This cap closes the front of a gate ram's tube and traps the rod's wiper. Datum: the tube's front face on the ram's axis, z forward, y up.

The tube's outline is 66 mm tall (y = -26 to 40) and 46 mm wide. It offers ports for 2.9 mm tapping screws at (±8.5, 23.5). Its keel has an open track, 7.2 mm wide down to y = -23.8, and a countersunk M3 screw comes up through the keel at z = -6. A bush flange, 2 mm thick and 40.6 mm across, covers the 39 mm bore, but for a notch at the keel, 7.4 mm wide and open from y = -18.15 down. Behind the notch the bush stays above y = -16.7. On it lies the rubber wiper: a rim 36 mm across and 3.3 mm thick, to be squeezed by about a fifth, then a 33 mm neck round the 28 mm rod. An adjuster at y = 33 has a 7.5 mm collar up to z = 3.4, an O-ring 1.5 mm thick on top, and a 5.5 mm stem that must stay reachable with a key.

Outdoors, -15 to +50 °C, 20,000 a year.

A shallow box moulded in PA6-GF30 does this with an open-and-shut tool. It is 7 mm deep and overhangs the tube by up to 0.4 mm, which hides small errors in the extrusion.

The room inside is 4.6 mm deep. Over the 2 mm flange that leaves 2.6 mm for the wiper's 3.3 mm rim, a squeeze of 21%. It leaves 1.2 mm for the adjuster's O-ring. The front wall is 2.4 mm, with a 33.2 mm hole for the wiper's neck and a 5.9 mm one for the stem.

Both tapping screws sit above the axis, in bosses with sunk heads. On their own they would let the wiper push the lower edge open. So a tongue, 6.8 x 5.3 mm, reaches 11 mm into the keel's track and, after moulding, is drilled and tapped for the M3 screw.

A slot between the tongue and the cap's lower wall would be only 0.55 to 0.7 mm wide and 4.6 mm deep. The blade of mould steel that forms it would soon break, so the cap is solid there, over the tongue's width and the room's full depth. That makes a lump almost 8 mm tall, whose underside may sink a little; it faces the ground.

The part in FreeCAD (millimetres):

```python
"""Front cap."""

import math
import FreeCAD as App
import Part
from FreeCAD import Vector

TOP, CREASE, SHOULDER, WAIST, BILGE, THROAT, KEEL = (8.5, 40), (14, 20), (22, 10), (23, -1), (20, -14.5), (6.5, -21.5), (6, -26)
PORTS = [(-8.5, 23.5), (8.5, 23.5)]
CAP_H = 7
CAP_ROOM = 4.6
TONGUE_W, TONGUE_H, TONGUE_L, TONGUE_Z = 6.8, 5.3, 11, -21.1
KEEL_SCREW = -6
ADJUST_Z = 33


def cone(d0, z0, d1, z1):
    return Part.makeCone(d0 / 2, d1 / 2, z1 - z0, Vector(0, 0, z0))


def between(*sections):
    """A loft through wires."""
    return Part.makeLoft(list(sections), True)


def oblong(w, h, r, z):
    arcs = []
    for i, (sx, sy) in enumerate([(1, 1), (-1, 1), (-1, -1), (1, -1)]):
        centre = Vector(sx * (w / 2 - r), TONGUE_Z + sy * (h / 2 - r), z)
        arcs.append(Part.makeCircle(r, centre, Vector(0, 0, 1), 90 * i, 90 * (i + 1)))
    edges = []
    for a, b in zip(arcs, arcs[1:] + arcs[:1]):
        edges += [a, Part.makeLine(a.valueAt(a.LastParameter), b.valueAt(b.FirstParameter))]
    return Part.Wire(edges)


def outward(a, b):
    """The outward normal of the straight wall from a to b, going clockwise."""
    along = (Vector(*b) - Vector(*a)).normalize()
    return Vector(-along.y, along.x, 0)


def tube_outline(z, grow):
    """The tube's outline, grown by an offset, with every corner rounded."""
    r = max(1.5 + grow, 0.5)
    flank = Part.Circle(Vector(*SHOULDER), Vector(*WAIST), Vector(*BILGE))
    hub, flank_r = flank.Center, flank.Radius

    # Start, middle and end of each rounded corner on the right half
    corners = []
    points = [(0, TOP[1]), TOP, CREASE, SHOULDER, BILGE, THROAT, KEEL, (0, KEEL[1])]
    for before, point, after in zip(points, points[1:], points[2:]):
        n1, n2 = outward(before, point), outward(point, after)
        side = -1 if point in (CREASE, THROAT) else 1  # the crease and the throat are hollow corners
        reach = grow - side * r
        if point in (SHOULDER, BILGE):
            # The centre lies where the shifted straight wall meets the shifted flank
            n = n1 if point == SHOULDER else n2
            u = Vector(n.y, -n.x, 0)
            foot = Vector(*point) + n * reach
            q = foot - hub
            b = q.dot(u)
            t = -b + math.copysign(math.sqrt(b**2 - q.dot(q) + (flank_r + reach) ** 2), b)
            centre = foot + u * t
            radial = (centre - hub).normalize()
            n1, n2 = (n, radial) if point == SHOULDER else (radial, n)
        else:
            centre = Vector(*point) + (n1 + n2) * (reach / (1 + n1.dot(n2)))
        arc = [centre + n * (side * r) for n in (n1, (n1 + n2).normalize(), n2)]
        corners.append([Vector(p.x, p.y, z) for p in arc])
    corners += [[Vector(-p.x, p.y, z) for p in reversed(corner)] for corner in reversed(corners)]

    waist = hub + (Vector(*WAIST) - hub) * ((flank_r + grow) / flank_r)
    bulges = {3: Vector(waist.x, waist.y, z), 9: Vector(-waist.x, waist.y, z)}

    edges = []
    for i, (start, middle, end) in enumerate(corners):
        if i in bulges:
            edges.append(Part.Arc(corners[i - 1][2], bulges[i], start).toShape())
        elif i:
            edges.append(Part.makeLine(corners[i - 1][2], start))
        edges.append(Part.Arc(start, middle, end).toShape())
    edges.append(Part.makeLine(corners[-1][2], corners[0][0]))
    return Part.Wire(edges)


def cap_moulding():
    cap = between(tube_outline(0, 0.4), tube_outline(CAP_H, 0.2))
    top = max(cap.Faces, key=lambda f: f.CenterOfMass.z)
    cap = cap.makeFillet(0.8, top.Edges)
    cap = cap.cut(between(tube_outline(0, -1.6), tube_outline(CAP_ROOM, -1.7)))
    roof = min(cap.Faces, key=lambda f: abs(f.CenterOfMass.z - CAP_ROOM))
    cap = cap.makeFillet(0.4, roof.Edges)

    boss = cone(8.4, 0, 8.6, CAP_ROOM)
    bore = cone(3.3, 0, 3.2, CAP_ROOM).fuse(cone(6, CAP_ROOM, 6.1, CAP_H))
    for x, y in PORTS:
        cap = cap.fuse(boss.translated(Vector(x, y, 0)))
    for x, y in PORTS:
        cap = cap.cut(bore.translated(Vector(x, y, 0)))

    cap = cap.cut(cone(33.2, 0, 33.4, CAP_H))
    cap = cap.cut(cone(5.8, 0, 6, CAP_H).translated(Vector(0, ADJUST_Z, 0)))

    # A tongue, screwed to the keel, holds the lower end against the wiper's squeeze
    tongue = between(
        oblong(TONGUE_W - 0.35, TONGUE_H - 0.35, 0.8, -TONGUE_L),
        oblong(TONGUE_W, TONGUE_H, 0.8, CAP_ROOM),
    )
    # Solid from the tongue to the lower wall, as a slot there would need too thin a blade in the mould
    half = TONGUE_W / 2
    y = KEEL[1] + 1
    profile = [(0.2 - half, 0), (half - 0.2, 0), (half - 0.1, CAP_ROOM + 1), (0.1 - half, CAP_ROOM + 1)]
    outline = Part.makePolygon([Vector(x, y, z) for x, z in profile + profile[:1]])
    fill = Part.Face(outline).extrude(Vector(0, TONGUE_Z - y, 0))
    return cap.fuse(tongue).fuse(fill)


keel_screw = Part.makeCylinder(1.5, 10, Vector(0, KEEL[1], KEEL_SCREW), Vector(0, 1, 0))

result = cap_moulding().cut(keel_screw).removeSplitter()
Part.show(result)
```
